In a small vacuum pump, a leaning pin makes a plate rock as the motor turns. The crank holds that pin on the motor shaft.

Interfaces, from the motor's mounting face along the shaft:
- Shaft 2 across, ending at 5, with a flat 0.5 from its axis.
- Hardened pin 2 x 10. Its axis leans 11° and crosses the shaft's axis at 15.9. Its upper end stops 2.6 short of that crossing, measured along the pin.
- The plate's hub ends 7.3 from the crossing, square to the pin.
- Floor beneath at 1.2, in a recess 10.4 across.
- Motor's pilot, 6.4 across, which stands up through that floor to 1.4.

Duty: 5,000 rpm, about 3 mN m, with 4 N sideways on the pin. The plate above keeps crank and pin from walking off.

Quantity: 1,500 a year. Slides in the tool should be avoided.

The pin's angle sets the pump's stroke, so it gets the accurate hole. The body is moulded in acetal with the flatted shaft hole. The leaning hole is then drilled and reamed in a jig, which saves a slide. If it ended flat at the pin's end, 4.7 deep, it would leave no room for the reamer's lead or the drill's point. So the hole is 5.2 deep, plus a drill point of 0.6; 0.65 of plastic stays beneath. The pin is pressed in until 5.3 of it stands out.

Seen from above, the body is a slot shape 4.6 wide, with one end round the shaft and the other 2.3 off, round the pin. It sweeps 9.2 across and clears the recess. Its underside is at 1.8, 0.6 over the floor and 0.4 over the motor's pilot.

The shaft's flat faces the pin. That leaves 0.6 of plastic between the two holes; the shaft's round side there would leave about 0.1.

The pin hole is 1.98 and the shaft hole 1.96 across, so both are press fits. The pin is held over 4.7 mm. The top is cut square to the pin and stays 0.6 clear of the plate's hub all round the turn.

The part in CadQuery (millimetres):

```python
"""Crank."""

from math import cos, radians, sin, sqrt
import cadquery as cq

DRAFT = 0.6
SHAFT_D = 2
SHAFT_END = 5
SHAFT_FLAT = 0.5
WOBBLE_Z = 15.9
TILT = 11
PIN_L = 10
PIN_TOP = 2.6
ROCKER_BOSS = 7.3
CRANK_Z, CRANK_TOP, CRANK_W, CRANK_THROW, CRANK_GAP, PIN_HOLE = 1.8, 8, 4.6, 2.3, 0.6, 1.98
REAMER_LEAD, DRILL_POINT = 0.5, 0.6  # room beneath the pin for the tools that make its hole


def pin_plane(below):
    """Square to the leaning crank pin, so far along it from the wobble centre."""
    way = cq.Vector(sin(radians(TILT)), 0, cos(radians(TILT)))
    return cq.Plane(cq.Vector(0, 0, WOBBLE_Z) - way * below, xDir=(way.z, 0, -way.x), normal=way)


def shaft_section(z, play=0):
    r, flat = SHAFT_D / 2 + play, SHAFT_FLAT + play
    y = sqrt(r**2 - flat**2)
    return (
        cq.Workplane("XY", origin=(0, 0, z))
        .moveTo(-flat, -y)
        .threePointArc((r, 0), (-flat, y))
        .close()
    )


above = cq.Workplane(pin_plane(ROCKER_BOSS + CRANK_GAP)).rect(4 * CRANK_W, 4 * CRANK_W).extrude(CRANK_TOP)
shaft = shaft_section(CRANK_Z, -0.02).extrude(SHAFT_END - CRANK_Z)

hole_end = pin_plane(PIN_TOP + PIN_L + REAMER_LEAD)
pin_hole = cq.Workplane(hole_end).circle(PIN_HOLE / 2).extrude(PIN_L)
drill_point = cq.Solid.makeCone(
    0, PIN_HOLE / 2, DRILL_POINT, pnt=hole_end.origin - hole_end.zDir * DRILL_POINT, dir=hole_end.zDir
)

crank = (
    cq.Workplane("XY", origin=(0, 0, CRANK_Z))
    .center(-CRANK_THROW / 2, 0)
    .slot2D(CRANK_THROW + CRANK_W, CRANK_W)
    .extrude(CRANK_TOP, taper=DRAFT)
    .cut(above)
    .cut(shaft)
    .cut(pin_hole)
    .cut(cq.Workplane(obj=drill_point))
)

result = crank
```
